On the back of our chiller two steel hose ports, as cold as -15 °C, must be held on a 1.5 mm steel plate without chilling it, or it will drip. Customers tighten the union nuts to 5 N m, and the ports must not turn.

Measure from the plate's outer face and the middle between the ports, whose axes lie 36 mm apart. The plate has a 66 x 28 mm slot with round ends there, and pilot holes for 4.2 mm tapping screws at (±22, ±22). Each port has a hexagon 19 mm across flats and 5 mm thick. Behind it an M16 x 1 thread runs from 1.5 to 9 mm, with a lock nut 4 mm thick.

The union nut lies 9 to 23 mm in front of the hexagon's rear face. A rim 26 mm high surrounds the area, and a spanner must still reach the nut. Free room ends 28 mm above the ports' axes and 42 mm to one side of the middle. Volume is 2,000 a year.

Plastic between port and plate stops the cold, and a hexagonal pocket stops the turning. I mould both into one hollow block of glass-filled PBT, which is stiff and takes up little water. It opens straight, with 3 mm walls and 0.5 to 1 degree of draft.

The block carries the ports 16 mm off the plate. The union nuts then start at 25 mm, so 13 of their 14 mm stand outside the rim. The lock nuts inside stay 9 mm from the plate.

Each pocket is 19.3 mm across flats and 4 mm deep, in a round pad 27 mm across. At 5 N m each flank takes 5,000 / (6 x 5.5) = 152 N near its corner. The wall is thinnest there, about 2.3 mm, so this is the place to test.

The 74 x 54 mm flange has four 4.5 mm holes. They lie 31 mm from the middle, so the same torque loads each screw with 5,000 / (4 x 31) = 40 N.

CAD program (CadQuery, mm):

```python
"""Port block. It keeps the cold ports off the rear plate, holds them by their hexagons, and brings the union nuts out of the well."""

import math

import cadquery as cq

WALL = 3
DRAFT = 1
CLEAR = 4.5
OUTLET_X = -18
BLOCK_FLANGE, BLOCK_CUP, BLOCK_H, BLOCK_POCKET = (74, 54), (72, 34), 16, 4
BLOCK_SCREWS = [(x, z) for x in (-22, 22) for z in (-22, 22)]  # from the middle between the ports
PORT_AF = 19


def pierce(z, points, d, depth):
    """Holes from the height z downward."""
    return cq.Workplane("XY", origin=(0, 0, z)).pushPoints(points).circle(d / 2).extrude(-depth)


def port_cup(inset=0):
    """The outside of the port block's cup, or with its wall as inset the room inside it."""
    length, width = [size - 2 * inset for size in BLOCK_CUP]
    return cq.Workplane("XY").slot2D(length, width).extrude(BLOCK_H - inset, taper=DRAFT)


ports = [(-OUTLET_X, 0), (OUTLET_X, 0)]
flange = cq.Sketch().rect(*BLOCK_FLANGE).vertices().fillet(10)
bosses = (
    cq.Workplane("XY", origin=(0, 0, BLOCK_H))
    .pushPoints(ports)
    .circle(PORT_AF / 2 + 4)
    .extrude(BLOCK_POCKET, taper=DRAFT)
)
pockets = (
    cq.Workplane(cq.Plane((0, 0, BLOCK_H + BLOCK_POCKET), (1, 0, 0), (0, 0, -1)))
    .pushPoints(ports)
    .polygon(6, (PORT_AF + 0.3) / math.cos(math.pi / 6))
    .extrude(BLOCK_POCKET, taper=0.5)
)

result = (
    cq.Workplane("XY")
    .placeSketch(flange)
    .extrude(WALL, taper=DRAFT)
    .union(port_cup())
    .union(bosses)
    .cut(pockets)
    .cut(port_cup(WALL))
    .cut(pierce(BLOCK_H, ports, 16.2, WALL))
    .cut(pierce(WALL, BLOCK_SCREWS, CLEAR, WALL))
)
```
